Six a year, one per saw. A rubber curtain keeps spray off one pillar, and this piece holds its top edge against a steel bar.

The bar is 30 mm high and 700 mm long, with M8 threads at its middle and 280 mm to either side. The curtain is 6 mm thick, 760 mm wide and weighs 12 kg. It has matching 9 mm holes, 25 mm below its top edge. The screws are 25 mm long under the head, and I want at least 12 mm of that in the bar.

Spray and slurry run over it all day. The curtain will be changed now and then, so the piece must come off and go back on.

A strip that presses the rubber along almost its whole width keeps the curtain from tearing at three screw holes. The screws leave 25 − 6 − 12 = 7 mm for it, so I take stock flat of 40 × 5 mm.

It is 700 mm long, like the bar, and at 40 mm it covers the bar's full 30 mm height. Three 9 mm holes at 0 and ±280 mm match the threads. Each screw carries only 12 × 9.81 / 3 = 39 N of weight, so strength isn't in question.

S235 flat is sawn and drilled, with no other work. It is zinc plated, since screw heads would scrape paint off each time the curtain is changed.

CAD program (CadQuery, mm):

```python
"""Curtain clamp."""

import cadquery as cq

COLUMN_TUBE = dict(type="box", w=300, h=200, wall=16, r=24)
CLAMP_BAR = dict(type="rect", w=40, h=5)
CLEAR = {4: 4.5, 6: 6.6, 8: 9, 10: 11, 12: 13.5, 16: 17.5, 20: 22, 24: 25}
COLUMN_Y = 280
PILLAR_FACE = COLUMN_Y + COLUMN_TUBE["h"] / 2
CURTAIN_BAR, CURTAIN_SCREWS = 2 * PILLAR_FACE - 60, (-COLUMN_Y, 0, COLUMN_Y)

stock = CLAMP_BAR
length = CURTAIN_BAR
screws = CURTAIN_SCREWS
hole = CLEAR[8]

result = (
    cq.Workplane("YZ")
    .workplane(offset=-stock["h"] / 2)
    .rect(length, stock["w"])
    .pushPoints([(y, 0) for y in screws])
    .circle(hole / 2)
    .extrude(stock["h"])
)
```
